This frame nods a robot's head and houses the motor that leans it. Datum: the neck's centre, x right, y rearward, z up, in mm.

- Lean motor: shaft along y through the centre; case 24.7 wide, 30 deep, z -35.1 to 10.1. M2 threads at x ±10.25: front z -29, rear z -32.75. Its output discs end at y ±19.5. At the rear a cover 14.6 wide stands out to y 19 below z -26.5, and the plug enters at z -23.
- Lean bearings: 20 x 27 x 4 at both ends, flanges seated at y ±25.
- Right: a 22 mm driving boss ends at x 18, with four M3 button-head screws on a 14 circle.
- Left: a 5 x 16 x 5 bearing, face at x -23, with an M5 screw.
- Posts with inner faces at x -23 and 20.5 have stop windows, radii 25.3 to 38.5 below centre, for stops 16 wide; 130 N each.
- The head's keel, 9 wide, z 18.5 to 27, must be stopped at 24 degrees of lean; 310 N.
- A floor lies at z -43.5, with screw heads up to z -42.5; the frame swings 37 degrees up and 11 down.
- Three a year.

Four pivots and four stops have to hold their places round one motor, so the frame is a closed box. It is printed nearly solid in PETG. Both lean bearings' seats are then bored in line in one pass, at 26.96 mm for a 0.04 mm grip.

The motor's far end sits in a pocket with 0.2 mm of play and 3 mm walls at front, rear and floor. The rear wall is open over a width of 15 mm for the motor's cover and plug. The side walls are 6.45 mm thick. The right one has a 1 mm recess that centres the driving boss, and wells for the screw heads. Holes of 4.4 mm through the left wall let a driver reach them. The left hub takes a 9.5 mm long M5 insert.

A lug on each side enters its post by 4.5 mm; over 11 mm of height, 130 N is 2.6 MPa. The side walls' tops slope so that the keel lands flat at 24 degrees, and they blend into the bearing housings with R 5.

The lower corners are cut back to a radius of 41.5, which clears the floor by 2 mm and the screw heads on it by 1.

The model, in build123d:

```python
"""Pitch yoke. A closed box round the roll servo: its end walls hold the roll bearings, and its side walls carry the pivots and all four stops."""

import math
from build123d import *

ROLL_RANGE = 20
OVERTRAVEL = 4  # from the software's limit to the hard stop, on all three axes
PLAY, LEAD = 0.2, 0.4  # printed fits, a side; lead-in chamfers
CLEAR, M3_WELL = {2: 2.4, 2.5: 2.9, 3: 3.4}, 6.2  # clearance holes, and the counterbore for an M3 head
BEARING_PRESS = 0.04
SERVO_FAR = 35.1
SERVO_W = 24.7
SERVO_T = 30
SERVO_COVER_W = 14.6
HORN_FACE = 19.5
HORN_PCD = 14
SERVO_ACROSS = 10.25
SERVO_HOLE_NEAR = 8.3
SERVO_HOLE_FRONT = 29
SERVO_HOLE_REAR = 32.75
SEAT_WALL, SEAT_TOP = 3, -14  # the roll servo's pocket, for its far end
NECK_BEARING = (20, 27, 4)
NECK_FLANGE_T = 0.8
TRUNNION_L, TRUNNION_SEAT, TRUNNION_D, TRUNNION_SUNK, HOUSING_R = 8, 6.3, 22, 1, 17.5
HOUSING_FACE = TRUNNION_SEAT - NECK_FLANGE_T  # from a horn's face
PITCH_HORN_X, YOKE_GRIP = 26, 11
YOKE_X, YOKE_Y, YOKE_IN = PITCH_HORN_X - TRUNNION_L + TRUNNION_SUNK, HORN_FACE + HOUSING_FACE, HORN_FACE + 0.8
YOKE_FOOT, YOKE_CORNER_Z, YOKE_ARCH_Z = 16, -31, -18
LUG_W = 16
LUG_R = (26, 37)
LUG_IN = 4.5
PITCH_BEARING = (5, 16, 5)
PIVOT_HUB_R = 12.5
POST_X = -23
DRIVE_X = PITCH_HORN_X - HOUSING_FACE
BRIDGE_Z = 27
KEEL_W = 9
KEEL_Z = 18.5
STOP_ROOT_R = 5
ADD, CUT, KEEP = Mode.ADD, Mode.SUBTRACT, Mode.INTERSECT
ON_FLOOR = (Align.CENTER, Align.CENTER, Align.MIN)


def ring(diameter, angles):
    return [(diameter / 2 * math.cos(math.radians(a)), diameter / 2 * math.sin(math.radians(a))) for a in angles]


def tipped(points, angle):
    """Points (x, z) of the head's keel, with the head leant so many degrees."""
    c, s = math.cos(math.radians(angle)), math.sin(math.radians(angle))
    return [(y * c + z * s, z * c - y * s) for y, z in points]


DIAGONALS = (45, 135, 225, 315)
HORN_HOLES = ring(HORN_PCD, DIAGONALS)
NEAR_SCREWS, FRONT_SCREWS, REAR_SCREWS = ([(u * SERVO_ACROSS, -far) for u in (-1, 1)] for far in (SERVO_HOLE_NEAR, SERVO_HOLE_FRONT, SERVO_HOLE_REAR))
SEAT_W, SEAT_T, SEAT_FLOOR = SERVO_W / 2 + PLAY, SERVO_T / 2 + PLAY, -SERVO_FAR - PLAY
SEAT_OUT = SEAT_T + SEAT_WALL


def across(axis, spot, at, way):
    """The plane at that spot which faces up (+1) or down (-1) the axis."""
    k = "xyz".index(axis)
    return Plane((*spot[:k], at, *spot[k:]), x_dir=(0, 1, 0) if k == 0 else (1, 0, 0), z_dir=[math.copysign(1, way) * (i == k) for i in range(3)])


def boss(axis, spots, d, root, tip, lead=0.0):
    """Round bosses from root to tip, with a chamfer on the tip."""
    with Locations(*[across(axis, s, root, tip - root) for s in spots]):
        Cylinder(d / 2, abs(tip - root) - lead, align=ON_FLOOR)
        if lead:
            with Locations((0, 0, abs(tip - root) - lead)):
                Cone(d / 2, d / 2 - lead, lead, align=ON_FLOOR)


def hole(axis, spots, d, mouth, floor, lead=0.0):
    """Holes from mouth to floor, with a chamfer at the mouth."""
    with Locations(*[across(axis, s, mouth, floor - mouth) for s in spots]):
        Cylinder(d / 2, abs(floor - mouth), align=ON_FLOOR, mode=CUT)
        if lead:
            Cone(d / 2 + lead, d / 2, lead, align=ON_FLOOR, mode=CUT)


def block(x, y, z, mode=ADD):
    with Locations((sum(x) / 2, sum(y) / 2, sum(z) / 2)):
        Box(abs(x[1] - x[0]), abs(y[1] - y[0]), abs(z[1] - z[0]), mode=mode)


def both(half, middle=0.0):
    return middle - half, middle + half


bottom, lean = SEAT_FLOOR - SEAT_WALL, ROLL_RANGE + OVERTRAVEL
root, tip = tipped([(KEEL_W / 2, KEEL_Z - KEEL_W / 2), (KEEL_W / 2, BRIDGE_Z - 1)], lean)
eave = tip[1] - (YOKE_X - tip[0]) * math.tan(math.radians(lean))
with BuildPart() as part:
    with BuildSketch(Plane.XZ) as end_wall:
        Polygon((0, bottom), (YOKE_X, bottom), (YOKE_X, eave), tip, root, (0, root[1]), align=None)
        mirror(about=Plane.YZ)
        Circle(HOUSING_R)
        fillet([v for v in end_wall.vertices() if abs(math.hypot(v.X, v.Y) - HOUSING_R) < 0.01], STOP_ROOT_R)
    extrude(amount=YOKE_Y, both=True)
    with BuildSketch(Plane.YZ):  # its lower corners swing clear of the floor
        Polygon((0, bottom), (YOKE_FOOT, bottom), (YOKE_Y, YOKE_CORNER_Z), (YOKE_Y, BRIDGE_Z), (0, BRIDGE_Z), align=None)
        mirror(about=Plane.YZ)
    extrude(amount=YOKE_X, both=True, mode=KEEP)
    for wall, end in ((-YOKE_X, POST_X - LUG_IN), (YOKE_X, DRIVE_X + LUG_IN)):
        block((wall, end), both(LUG_W / 2), (-LUG_R[1], -LUG_R[0]))
    boss("x", [(0, 0)], 2 * PIVOT_HUB_R, -YOKE_X, POST_X + 1)
    boss("x", [(0, 0)], 8.4, POST_X + 1, POST_X)  # bears on the inner ring alone
    block(both(SEAT_W), both(SEAT_T), (SEAT_FLOOR, 0), CUT)
    block(both(SEAT_W), both(YOKE_IN), (SEAT_TOP, BRIDGE_Z), CUT)
    with BuildSketch(Plane.YZ.offset(-SEAT_W)):  # lead-in for the servo
        with Locations((0, SEAT_TOP)):
            Trapezoid(2 * SEAT_T + 4 * LEAD, 2 * LEAD, 45, rotation=180, align=(Align.CENTER, Align.MIN))
    extrude(amount=2 * SEAT_W, mode=CUT)
    block(both(SERVO_COVER_W / 2 + PLAY), (0, YOKE_IN), (SEAT_FLOOR, 0), CUT)
    for way in (-1, 1):
        block(both(SEAT_W), (way * SEAT_OUT, way * YOKE_Y), (bottom, YOKE_ARCH_Z), CUT)  # for the servo's screws and plug
        hole("y", [(0, 0)], NECK_BEARING[1] - BEARING_PRESS, way * YOKE_Y, 0, LEAD / 2)
    hole("y", FRONT_SCREWS, CLEAR[2], -SEAT_OUT, 0)
    hole("y", REAR_SCREWS, CLEAR[2], SEAT_OUT, 0)
    hole("x", [(0, 0)], TRUNNION_D + 2 * PLAY, YOKE_X, YOKE_X - TRUNNION_SUNK, LEAD)
    hole("x", HORN_HOLES, CLEAR[3], SEAT_W, YOKE_X)
    hole("x", HORN_HOLES, M3_WELL, SEAT_W, PITCH_HORN_X - YOKE_GRIP)
    hole("x", HORN_HOLES, 4.4, -SEAT_W, POST_X)  # the driver reaches the horn's screws through these
    hole("x", [(0, 0)], PITCH_BEARING[0] + 1, POST_X, -SEAT_W)

result = part.part
```
